A servo hangs by its flange in a machine panel. This part encloses the motor and electronics below the flange and keeps water out to IP67. It carries no gear loads. All heights are from the flange's underside, x and y from its centre, in mm.

- Four M3 x 12 screws come down through the 5 mm flange at (±48.5, ±23).
- Gasket: 103.2 x 52.2 outside, 95.2 x 46 inside, 3.6 thick; it must end up 3 thick.
- Gear carrier: 95.2 x 46, corners R14, down to -11.
- Motor: 35.8 diameter at (17.7, -3.2), down to -66.
- Board and plugs: x from -45.5 to -2.5, down to -40.
- Cable gland: M12 x 1.5, 18 tall outside, thread 6 long.
- The part, gland fitted, passes a 105 x 54 panel opening and stays above -89.
- Yearly need: 3,000.

A deep thin tub at this volume suits die casting, so it is A380 with 2 mm walls and 1.2 degrees of draft inside and out.

The gland decides the shape. On the end wall it would stand about 67 mm from the centre, and the opening allows 52.5. Under a floor at -69 it would reach -87 and leave the cable 2 mm to turn in. The space under the board is free, so I slope that end at 38 degrees and set the gland square on it; it then reaches only about -76. The wall thickens inward to 5 mm there, for about three turns of thread.

The rim is 104 x 53 mm with a milled seal face at -3. Four posts, 6.4 mm across, rise from it to the flange. They stop the gasket at 3 mm however hard the screws are driven, and they hold the M3 threads outside the sealed area.

The model, in CadQuery:

```python
"""Lower case."""

import math
import cadquery as cq

STOCK = 0.4  # on the machined faces of the castings
THREAD_LEAD_IN = 0.2
M3_D, M3_PITCH = 3, 0.5
M12_D = 12
FLANGE_T = 5
CASE_SCREW_PITCH = (97, 46)
EDGE_R = 0.9
SMALL_R = 0.5
OUTER_DRAFT = 1.1
CASE_DEPTH, CASE_L, CASE_W, CASE_R, CASE_DRAFT = 69, 99.2, 50, 16, 1.2
RIM_Z, RIM_H, RIM_L, RIM_W, RIM_R = -3, 9, 104, 53, 3.5
POST_D = 6.4
SLOPE_X, SLOPE_ANGLE, KEEL_R = -19.6, 38, 1.5
CASE_WALL, MOUTH_INSET = 2, 1.8
MOUTH = (CASE_L - 2 * MOUTH_INSET, CASE_W - 2 * MOUTH_INSET, CASE_R - MOUTH_INSET)
CASE_SCREW_L = 12
GLAND_UP_SLOPE = 17.5
GLAND_PAD_T, GLAND_PAD_D = 5, 20
SLOPE = cq.Plane(
    origin=(SLOPE_X, 0, -CASE_DEPTH),
    xDir=(0, 1, 0),
    normal=(-math.sin(math.radians(SLOPE_ANGLE)), 0, -math.cos(math.radians(SLOPE_ANGLE))),
)
GLAND = cq.Plane(origin=SLOPE.toWorldCoords((0, -GLAND_UP_SLOPE, 0)), xDir=SLOPE.xDir, normal=SLOPE.zDir)


def level(z):
    return cq.Workplane("XY", origin=(0, 0, z))


def rounded(outline, z):
    length, width, r = outline
    return level(z).placeSketch(cq.Sketch().rect(length, width).vertices().fillet(r))


def tub(outline, top, wall, r):
    """A drafted block with a sloping end, set in by the wall and rounded along the bottom and the slope."""
    beyond_slope = cq.Workplane(SLOPE).workplane(offset=-wall).rect(200, 200).extrude(50)
    return (
        rounded(outline, top)
        .extrude(wall - CASE_DEPTH - top, taper=CASE_DRAFT)
        .cut(beyond_slope)
        .faces()
        .filter(lambda f: f.geomType() == "PLANE" and f.normalAt().z < -0.5)
        .edges()
        .fillet(r)
    )


def tapped_depths(pitch, engaged):
    """Depths of thread and drill for a screw that enters so far."""
    return engaged + 2 * pitch, engaged + 4 * pitch


def tapped(d, pitch, engaged):
    """A tapped hole down from the origin, with a chamfered mouth and the point of its drill."""
    full, drilled = tapped_depths(pitch, engaged)
    r = d / 2
    core_r = (d - pitch) / 2
    return (
        cq.Workplane("XZ")
        .polyline([
            (0, 0),
            (r + THREAD_LEAD_IN, 0),
            (r, -THREAD_LEAD_IN),
            (r, -full),
            (core_r, -full),
            (core_r, -drilled),
            (0, -drilled - core_r / math.tan(math.radians(59))),
        ])
        .close()
        .revolve(360, (0, 0, 0), (0, 1, 0))
    )


def case_room():
    """What the core of the lower case's die forms."""
    pad = (  # thickens the slope for the gland's thread
        cq.Workplane(GLAND)
        .workplane(offset=-CASE_WALL / 2)
        .circle(GLAND_PAD_D / 2 + GLAND_PAD_T - CASE_WALL / 2)
        .extrude(CASE_WALL / 2 - GLAND_PAD_T, taper=45)
    )
    return tub(MOUTH, RIM_Z + STOCK, CASE_WALL, EDGE_R).cut(pad)


def case_casting():
    rim = rounded((RIM_L, RIM_W, RIM_R), RIM_Z + STOCK).extrude(-RIM_H - STOCK, taper=1.5 * OUTER_DRAFT)
    return (
        tub((CASE_L, CASE_W, CASE_R), RIM_Z - RIM_H, 0, KEEL_R)
        .union(rim)
        .edges()
        .filter(lambda e: abs(e.Center().z - (RIM_Z - RIM_H)) < 1e-4)
        .fillet(SMALL_R)
        .cut(case_room())
    )


case = case_casting()
case = case.cut(level(RIM_Z).rect(2 * RIM_L, 2 * RIM_W).extrude(2 * STOCK))  # seal face
case = case.union(level(RIM_Z).rarray(*CASE_SCREW_PITCH, 2, 2).circle(POST_D / 2).extrude(-RIM_Z))  # posts, milled round

screw_hole = tapped(M3_D, M3_PITCH, CASE_SCREW_L - FLANGE_T).val()
case = case.cut(level(0).rarray(*CASE_SCREW_PITCH, 2, 2).eachpoint(lambda loc: screw_hole.moved(loc)))
case = case.cut(cq.Workplane(GLAND).circle(M12_D / 2).extrude(GLAND_PAD_T + 1, both=True))  # M12 x 1.5

result = case
```
